Infrared lamps and receivers sit behind the curved front bumper of a robot vacuum cleaner. This part closes the opening they look through. Radii are from the bumper's vertical axis, heights from the floor, in mm.

- Pass infrared; hide the electronics from view.
- Lie flush with the bumper: outside radius 167.2 at height 23, 166.85 at 56.
- Opening: 47 degrees to each side of straight ahead, heights 23 to 56. Its ends lean 3 degrees, closer together at the top.
- Along its top the bumper has a rebate behind the face, inward from radius 165.6 and up to height 58.5.
- A lip closes the opening from below at height 23. In its middle is a recess 16 wide and 0.6 deep.
- Two ribs behind, 62 to each side of the middle, reach radius 163.8 at the foot and 164.2 at the top.
- Survive daily knocks of a 2.7 kg robot at 0.3 m/s.
- 60,000 a year.

Each knock brings 0.5 × 2.7 × 0.3² = 0.12 J onto a clear part some 274 mm long, so I choose tough polycarbonate, tinted dark but open to infrared, and injection mould it. The wall is 2.5 mm and follows the bumper's slight taper, so the faces run flush.

Along the top a tongue 2.5 high and about 1.2 thick steps back into the rebate. It gives the adhesive a face to hold and keeps the joint from showing light. Gaps are 0.1 at the top and ends and 0.15 at the foot.

The mould opens toward the front. At the ends of the arc the wall still stands 43 degrees from that direction, so the part needs no slide, and the visible face can come from a polished cavity. The gate goes on the lower edge, where the lip's recess takes its stub.

CAD program (CadQuery, mm):

```python
"""Bumper window."""

import math
import cadquery as cq


def polar(radius, degrees, about=(0, 0)):
    return about[0] + radius * math.cos(math.radians(degrees)), about[1] + radius * math.sin(math.radians(degrees))


WALL = 2.5
LEAN = 0.6  # degrees: tall walls and posts
SHUT_OFF = 3  # degrees: edges along which the halves of a mould shut on each other
BUMPER_R = 167.2
BUMPER_FOOT = 23
LEDGE_Z = 69.8
WINDOW_TOP, WINDOW_ANGLE, WINDOW_LAP = 56, 47, 2.5


def bumper_r(z):
    """The outside of the bumper's wall at that height."""
    return BUMPER_R - (z - BUMPER_FOOT) * math.tan(math.radians(LEAN))


def window_sector(inset, foot=BUMPER_FOOT, top=LEDGE_Z):
    """Between the window's ends, moved in by so much; they lean toward each other all the way up, and stand at WINDOW_ANGLE at its middle height."""
    lean = (foot - (BUMPER_FOOT + WINDOW_TOP) / 2) * math.tan(math.radians(SHUT_OFF))
    apex = (0, -(inset + lean) / math.sin(math.radians(WINDOW_ANGLE)))
    points = [apex, polar(2 * BUMPER_R, -90 - WINDOW_ANGLE, apex), polar(2 * BUMPER_R, -90 + WINDOW_ANGLE, apex)]
    return cq.Workplane("XY", origin=(0, 0, foot)).polyline(points).close().extrude(top - foot, taper=SHUT_OFF)


foot, top, lap_r, lap_top = BUMPER_FOOT + 0.15, WINDOW_TOP - 0.1, bumper_r(WINDOW_TOP) - WALL / 2 - 0.1, WINDOW_TOP + WINDOW_LAP - 0.1
window = (
    cq.Workplane("XZ")
    .polyline([
        (BUMPER_R, foot + 0.08),
        (bumper_r(top), top - 0.04),
        (lap_r, top),
        (lap_r, lap_top - 0.04),
        (bumper_r(lap_top) - WALL, lap_top),
        (bumper_r(foot) - WALL, foot),
    ])
    .close()
    .revolve(360, (0, 0, 0), (0, 1, 0))
    .intersect(window_sector(0.1))
)

result = window
```
